Four parallel shafts of a small gearbox end in this cover, which also carries an air turbine above it. Measured from the input shaft, the axes lie at (0, 0), (7.79, 4.50), (18.95, 0.08) and (20.5, 15) mm. The first three run in 683 bearings, 7 mm outside and 3 mm wide; the last is a worm shaft in a 624, 13 mm outside and 5 mm wide, with up to 250 N of thrust. The 3 mm input shaft passes through and upward. The gearbox frame offers three pillars, centred near (1, 15.5), (−18.5, −2) and (8.5, −14). The turbine stands on four M3 screws on a 23 mm circle, the first at 75° from X. A 24.7 mm gear on the worm axis turns just below, and a thumb must reach its rim on the +X side. Wet breath blows on the top. Make 20 a year.

Bearing positions decide how the gears mesh, so all four seats, the dowel holes and the outline are milled from one side in one clamping. Aluminium 6061 is stiff at low mass and resists the wet breath.

The plate is 4 mm thick, enough for a 3 mm bearing with a closed floor behind it. The worm's 5 mm bearing needs more, so a 16 mm boss adds 2.5 mm there. The 1.5 mm under its ring sees 250 / (π × 13 × 1.5) = 4.1 MPa in shear. Seats are 0.012 mm under the bearing size for a light press, and a relief keeps the floor off the inner rings.

Blind seats keep water out. Only the input shaft comes through, in a 3.4 mm hole with a raised lip 1.2 mm high.

Two 2.5 mm dowels locate the cover on the pillars and three countersunk M2.5 screws hold it. Its edge stops at X 29, so the gear's rim stands 3.9 mm out for the thumb.

The model, in CadQuery:

```python
"""Gearbox cover."""

import math
import cadquery as cq


def polar(r, angle):
    return cq.Vector(r * math.cos(math.radians(angle)), r * math.sin(math.radians(angle)), 0)


KNUCKLE = (105.5, 17)  # X, Y
ROTOR = (68, 2)
MODULE = 0.5
PINION_TEETH = 12
WHEEL_TEETH = (24, 36, 48)
CENTRES = [MODULE * (PINION_TEETH + z) / 2 for z in WHEEL_TEETH]
WORM_MODULE = 0.8
WORM_PITCH_D = 10
WORM_WHEEL_TEETH = 30
WORM_CENTRES = (WORM_PITCH_D + WORM_MODULE * WORM_WHEEL_TEETH) / 2
PIVOT = cq.Vector(KNUCKLE[0] - ROTOR[0], KNUCKLE[1] - ROTOR[1], 0)
WORM_AT = PIVOT - cq.Vector(WORM_CENTRES, 0, 0)
LAY1_ANGLE = 30
LAY1_AT = polar(CENTRES[0], LAY1_ANGLE)
LAY_SPAN = WORM_AT - LAY1_AT
LAY2_ANGLE = math.degrees(
    math.atan2(LAY_SPAN.y, LAY_SPAN.x)
    - math.acos((CENTRES[1] ** 2 + LAY_SPAN.Length**2 - CENTRES[2] ** 2) / (2 * CENTRES[1] * LAY_SPAN.Length))
)
LAY2_AT = LAY1_AT + polar(CENTRES[1], LAY2_ANGLE)
SHAFTS = [cq.Vector(0, 0, 0), LAY1_AT, LAY2_AT, WORM_AT]
SMALL_BEARING = (3, 7, 3, 4.3)
WORM_BEARING = (4, 13, 5, 6.9)
SEAT_PRESS = 0.012
SMALL_SEAT, WORM_SEAT = ((bearing[1] - SEAT_PRESS, bearing[2]) for bearing in (SMALL_BEARING, WORM_BEARING))  # diameter, depth
SMALL_RELIEF = 5.5
WORM_RELIEF = 10
RELIEF_DEPTH = 0.3
BREAK = 0.2
PLATE_T = 4
PLATE_EDGE = [(-5.5, 19, 3), (-15, 10, 4), (-22, 10, 3)]  # X, Y, corner radius
COVER_OUTLINE = [(29, 27.7, 8.5), (8, 19, 6), *PLATE_EDGE, (-22, -12, 3), (3, -17.5, 3), (15, -17.5, 3), (25.5, -2, 5), (29, 6, 5)]  # its lobe over the worm leaves the thumbwheel's rim nearly 4 proud
COVER_BOSSES, INPUT_HOLE = [(SHAFTS[0], 5.5, 1.2), (WORM_AT, 16, 2.5)], 3.4  # place, diameter, height: the cover's seats are blind to the wet exhaust, and the input leaves by a raised lip
COVER_SCREWS, DOWELS = [(-2, 15.5), (-18.5, -3), (5, -13.8)], [(-18.5, -8.5), (12, -13.8)]
DOWEL_D = 2.5
DOWEL_PLAY = 0.02
COVER_HOLE = 2.9
COVER_COUNTERSINK = 5.6
STANDOFF_R = 11.5
STANDOFF_ANGLE = 75


def outline(corners):
    """A closed wire within corners (u, v, radius)."""
    arcs = []
    for before, (u, v, r), after in zip([corners[-1], *corners], corners, [*corners[1:], corners[0]]):
        p = cq.Vector(u, v, 0)
        a = (cq.Vector(before[0], before[1], 0) - p).normalized()
        b = (cq.Vector(after[0], after[1], 0) - p).normalized()
        half = math.acos(a.dot(b)) / 2
        reach = r / math.tan(half)
        arcs.append((p + a * reach, p + (a + b).normalized() * (r / math.sin(half) - r), p + b * reach))
    wire = cq.Workplane("XY").moveTo(arcs[-1][2].x, arcs[-1][2].y)
    for start, middle, end in arcs:
        wire = wire.lineTo(start.x, start.y).threePointArc((middle.x, middle.y), (end.x, end.y))
    return wire.close()


def bored(steps, lead=BREAK):
    """A hole to subtract, up from z = 0: steps of (diameter, depth), and a lead-in."""
    profile, bottom = [(0, 0), (steps[0][0] / 2 + lead, 0)], lead
    for d, depth in steps:
        profile += [(d / 2, bottom), (d / 2, depth)]
        bottom = depth
    profile.append((0, bottom))
    return cq.Workplane("XZ").polyline(profile).close().revolve(360, (0, 0), (0, 1))


STANDOFFS = [polar(STANDOFF_R, STANDOFF_ANGLE + 90 * k) for k in range(4)]

cover = outline(COVER_OUTLINE).extrude(PLATE_T)
for at, d, high in COVER_BOSSES:
    cover = cover.union(cq.Workplane("XY").workplane(offset=PLATE_T).center(at.x, at.y).circle(d / 2).extrude(high))

small_seat = bored([SMALL_SEAT, (SMALL_RELIEF, SMALL_SEAT[1] + RELIEF_DEPTH)])
for p in SHAFTS[:3]:
    cover = cover.cut(small_seat.translate(p))
cover = cover.cut(bored([WORM_SEAT, (WORM_RELIEF, WORM_SEAT[1] + RELIEF_DEPTH)]).translate(WORM_AT))
cover = cover.cut(cq.Workplane("XY").circle(INPUT_HOLE / 2).extrude(2 * PLATE_T))

dowel_hole = bored([(DOWEL_D + DOWEL_PLAY, PLATE_T)])
for x, y in DOWELS:
    cover = cover.cut(dowel_hole.translate((x, y, 0)))

cover = (
    cover.copyWorkplane(cq.Workplane("XY", origin=(0, 0, PLATE_T)))
    .pushPoints(COVER_SCREWS)
    .cskHole(COVER_HOLE, COVER_COUNTERSINK, 90)
)
cover = cover.cut(cq.Workplane("XY").pushPoints([(p.x, p.y) for p in STANDOFFS]).circle(3 / 2).extrude(2 * PLATE_T))

result = cover
```
